A carriage inside a pallet shuttle moves 42 mm up and down, carried by rollers. Four of these parts keep it in place sideways and lengthways, each on an upright steel bar.

Take the carriage's mounting face as datum. A 1 mm shim lies on it. The bar is 20 mm wide and 120 mm long; its front is at 10 mm and the wall behind it at 24 mm. The mounting face has four 5.5 mm holes, 32 mm apart across the bar and 36 along it. At mid-height of the part, the bar reaches 68 mm below and 52 mm above; travel is 28 mm down and 14 up.

Under load the carriage bends and tips the part by 0.006 rad, its top away from the bar. An emergency stop presses it sideways with 450 N. Grease is allowed, dust is likely. 480 a year.

Slow, short strokes under light load suit a greased plain guide, so this is a block of phosphor bronze on the steel bar. It is sawn from bar to 44 x 60 x 20 mm, and the channel and four M5 threads are cut in one holding.

The length of 60 mm keeps the block on the bar at both ends of travel. The channel is 20.3 mm wide, 0.15 mm of play at each flank. It is 11.2 mm deep, which leaves 0.2 mm in front of the bar with the 1 mm shim. Tipping by 0.006 rad moves the block's ends by 30 x 0.006 = 0.18 mm, so it does not jam.

The flanks overlap the bar by 11 mm. At 450 N that is 450 / (60 x 11) = 0.7 MPa. The front edge stays 3 mm clear of the wall. The threads run through the walls beside the channel.

CAD program (CadQuery, mm):

```python
"""Guide shoe."""

import cadquery as cq

MEMBER_Y = 395
SHIM_T = 1  # chosen from 0.5 to 1.5 at assembly, to set the gap in front of the bar
SEAT_DEPTH = 1
GUIDE_BAR = (20, 120, 15)
SHOE, SHOE_HOLES, SHOE_PLAY = (44, 60, 20), (32, 36), (0.15, 0.2)  # at each flank, and at the floor
TIE_Y = 371

SHOE_GROOVE = (GUIDE_BAR[0] + 2 * SHOE_PLAY[0], TIE_Y + SHIM_T + SHOE[2] - (MEMBER_Y + SEAT_DEPTH - GUIDE_BAR[2]) + SHOE_PLAY[1])  # width, depth


def make_guide_shoe():
    """z = 0 is its back, which lies on the shim, 1 mm from the mounting face; y runs along the bar.
    It is set to its bar with feeler gauges, and only leads the carriage sideways and lengthways: rollers carry it."""
    (_, length, t), (width, depth) = SHOE, SHOE_GROOVE
    return (
        cq.Workplane("XY")
        .box(*SHOE, centered=(True, True, False))
        .faces(">Z").workplane()
        .rect(width, 2 * length)
        .cutBlind(-depth)
        .faces(">Z").workplane()
        .rarray(*SHOE_HOLES, 2, 2)
        .hole(5, t)
    )


result = make_guide_shoe()
```
